Two equal upright plates, inner faces 124 mm apart, carry the upper ends of a grapple's two jaw cylinders. Datum: midway between the jaw pivots, y across, z up.

- Cylinder pins: 38.1 mm, at y = ±109, z = 123.
- Jaw pivot tubes: 60.3 mm, pass through at y = ±57, z = 0.
- A column, 150 mm deep in y with 10 mm walls, stands from z = 40 to a disc's underside at z = 208. It can be slotted up to z = 158.
- A 25 mm plate crosses at y = 0, between z = 105 and 155, lowered in from above.
- Hoses of 16 mm pass at y = ±38, two on each side, one above the other: keep a round-ended passage clear, 30 mm wide, from z = 56 to 116.

Each cylinder pushes with up to 114 kN, shared by both plates. Outdoor use, frequent shocks. 300 a year.

Each pin hole takes 57 kN. In 15 mm S355 the pin bears with 57,000 / (15 × 38.1) = 100 MPa. An ear of R40 leaves 20.9 mm of steel round the hole, or 57,000 / (2 × 20.9 × 15) = 91 MPa.

One laser-cut profile holds both ears and both tube holes, so the force between cylinder and pivot stays in one plate. It runs through the column's slots up to z = 155. Outside the column it rises on to z = 208, where 51 mm on each side is welded to the disc.

A slot 25.4 mm wide, open at the top, takes the crossing plate down to z = 105. Tube holes are 60.7 mm, for easy assembly before welding. Two slots of 34 × 64 let the hoses through. The pin holes of both plates are bored in line to 38.25 after welding.

CAD program (FreeCAD, mm):

```python
"""Ear plate, drawn flat from the brief's datum: x here is the brief's y, and y is its z.

PIVOT_Z is the pivots' height in the whole grapple, and cancels out.
The pin holes are drawn as bored after welding: laser-cut them to 35.
"""

import math
import FreeCAD as App
import Part
from FreeCAD import Vector

PIVOT_Y, PIVOT_Z = 57, 545
UPPER_PIN = (52, 123)
HEAVY = 15
SLIP = 0.4  # play of the tubes, the column and the crossing plate
PIN_HOLE = 38.25
PIVOT_R = 42
DISC_Z = PIVOT_Z + 208
COLUMN_D = 150
HOSE_SLOT = 34
HOSE_SLOT_L = 64
HOSE_SLOT_Y = 38
HOSE_SLOT_Z = PIVOT_Z + 86
EAR_R, EAR_TOP = 40, 126
TUBE_D = 60.3
GUSSET_T = 25
GUSSET_TOP = 155
TIE_LOW = 105
UP = Vector(0, 0, 1)


def polar(r, angle, about=(0, 0)):
    return about[0] + r * math.cos(math.radians(angle)), about[1] + r * math.sin(math.radians(angle))


def bearing(a, b):
    return math.degrees(math.atan2(b[1] - a[1], b[0] - a[0]))


def outline(*corners):
    """A plate's outline through corners (x, y), rounded where a radius follows."""
    turns = []
    for before, here, after in zip(corners[-1:] + corners, corners, corners[1:] + corners[:1]):
        r, way = here[2] if len(here) > 2 else 0, bearing(before, here)
        turn = (bearing(here, after) - way + 180) % 360 - 180
        run = r * math.tan(math.radians(abs(turn) / 2))
        rise = r / math.cos(math.radians(turn / 2)) - r
        middle = polar(rise, way + turn / 2 + math.copysign(90, turn), here)
        turns.append((polar(-run, way, here), middle, polar(run, way + turn, here), r))
    edges = []
    for (start, middle, end, r), (following, _, _, _) in zip(turns, turns[1:] + turns[:1]):
        if r:
            edges.append(Part.Arc(Vector(*start), Vector(*middle), Vector(*end)).toShape())
        if math.dist(end, following) > 1e-6:
            edges.append(Part.LineSegment(Vector(*end), Vector(*following)).toShape())
    return Part.Face(Part.Wire(edges))


def lobe(before, centre, r, after):
    """Corners that take an outline anticlockwise round a circle."""
    start = bearing(centre, before) + math.degrees(math.acos(r / math.dist(centre, before[:2])))
    span = (bearing(centre, after) - math.degrees(math.acos(r / math.dist(centre, after[:2]))) - start) % 360
    return [(*polar(r / math.cos(math.radians(span / 4)), start + span * k / 4, centre), r) for k in (1, 3)]


def hose_slots(level):
    r, reach = HOSE_SLOT / 2, (HOSE_SLOT_L - HOSE_SLOT) / 2
    slots = []
    for x in (-HOSE_SLOT_Y, HOSE_SLOT_Y):
        low_right, high_right = Vector(x + r, level - reach, 0), Vector(x + r, level + reach, 0)
        low_left, high_left = Vector(x - r, level - reach, 0), Vector(x - r, level + reach, 0)
        slots.append(Part.Face(Part.Wire([
            Part.LineSegment(low_right, high_right).toShape(),
            Part.Arc(high_right, Vector(x, level + reach + r, 0), high_left).toShape(),
            Part.LineSegment(high_left, low_left).toShape(),
            Part.Arc(low_left, Vector(x, level - reach - r, 0), low_right).toShape(),
        ])))
    return slots


pin, top, wall, slot = (PIVOT_Y + UPPER_PIN[0], UPPER_PIN[1]), DISC_Z - PIVOT_Z, (COLUMN_D + SLIP) / 2, (GUSSET_T + SLIP) / 2
waist, neck = (PIVOT_Y + PIVOT_R, 46, 20), (EAR_TOP, 166, 10)
half = [(waist[0], -PIVOT_R, PIVOT_R), waist, *lobe(waist, pin, EAR_R, neck), neck, (EAR_TOP, top), (wall, top), (wall, GUSSET_TOP), (slot, GUSSET_TOP), (slot, TIE_LOW)]
ear = outline(*half, *[(-c[0], *c[1:]) for c in half[::-1]]).extrude(UP * HEAVY)
cuts = [face.extrude(UP * HEAVY) for face in hose_slots(HOSE_SLOT_Z - PIVOT_Z)]
for side in (-1, 1):
    cuts.append(Part.makeCylinder((TUBE_D + SLIP) / 2, HEAVY, Vector(side * PIVOT_Y, 0, 0)))
    cuts.append(Part.makeCylinder(PIN_HOLE / 2, HEAVY, Vector(side * pin[0], pin[1], 0)))

result = ear.cut(cuts).removeSplitter()
Part.show(result)
```
